Each driven wheel of a floor-cleaning robot needs a plate that carries the curved cover over its top half and closes the gap to the frame. From the axle's axis and the outer face of the frame's side flange, the neighbours are a bearing housing 56 mm across that stands out 6 mm, four M8 cap screws on a 74 mm circle at 0, 60, 120 and 180 degrees, which clamp the drive to the flange through this plate, a 200 mm tyre that starts 17 mm out, and the cover, a 2 mm steel strip of 111 mm inner radius over the top 160 degrees. The water tank's wheel arch leaves a radius of 122 mm; the plate sees dirty spray and light knocks, and 800 are made a year.

Because the drive's screws clamp through this plate, it must not creep, which rules out plastic. I cut it by laser from 2 mm S235 and leave it flat. The cover is welded to it, and both are powder coated together. Powder creeps under a screw as any plastic does, so both faces of the plate are masked within 45 mm of the axle's axis: the screw heads reach out to 43.5 mm. The frame's flange needs the same mask on both its faces, or its own coat would creep in the joint. The steel left bare is sprayed with wax once the screws are tight.

The upper edge is an arc of 113 mm radius over 160 degrees, flush with the outside of the strip, so the weld runs along one edge. That leaves 9 mm to the tank's arch. Below the axle the plate narrows to a foot 42 mm down, enough to surround the two screws at axle height; its lower corners are rounded.

The centre hole is 56.5 mm, a loose fit on the housing, and the four holes are 9 mm. With 2 mm of plate and screw heads 8 mm high, 7 mm remain to the tyre.

The part in FreeCAD (millimetres):

```python
"""Fender plate."""

import math
import FreeCAD as App
import Part
from FreeCAD import Vector

SPIGOT_D = 56
HOUSING_PCD = 74
HOUSING_BOLTS = (0, 60, 120, 180)
FENDER_R = 111
FENDER_T = 2
FENDER_ARC = 160


def polar(r, angle):
    return Vector(r * math.cos(math.radians(angle)), r * math.sin(math.radians(angle)), 0)


r = FENDER_R + FENDER_T
ends = polar(r, 90 - FENDER_ARC / 2), polar(r, 90 + FENDER_ARC / 2)
arc = Part.Arc(ends[0], Vector(0, r, 0), ends[1]).toShape()
sides = Part.makePolygon([ends[1], Vector(-45, -42, 0), Vector(45, -42, 0), ends[0]])
plate = Part.Face(Part.Wire([arc] + sides.Edges)).extrude(Vector(0, 0, FENDER_T))

corners = [e for e in plate.Edges
           if e.CenterOfMass.y < -41.9 and abs(e.CenterOfMass.z - FENDER_T / 2) < 0.01]
plate = plate.makeFillet(15, corners)

holes = [Part.makeCylinder(SPIGOT_D / 2 + 0.25, FENDER_T + 2, Vector(0, 0, -1))]
for a in HOUSING_BOLTS:
    holes.append(Part.makeCylinder(4.5, FENDER_T + 2, polar(HOUSING_PCD / 2, a) + Vector(0, 0, -1)))

result = plate.cut(holes)
Part.show(result)
```
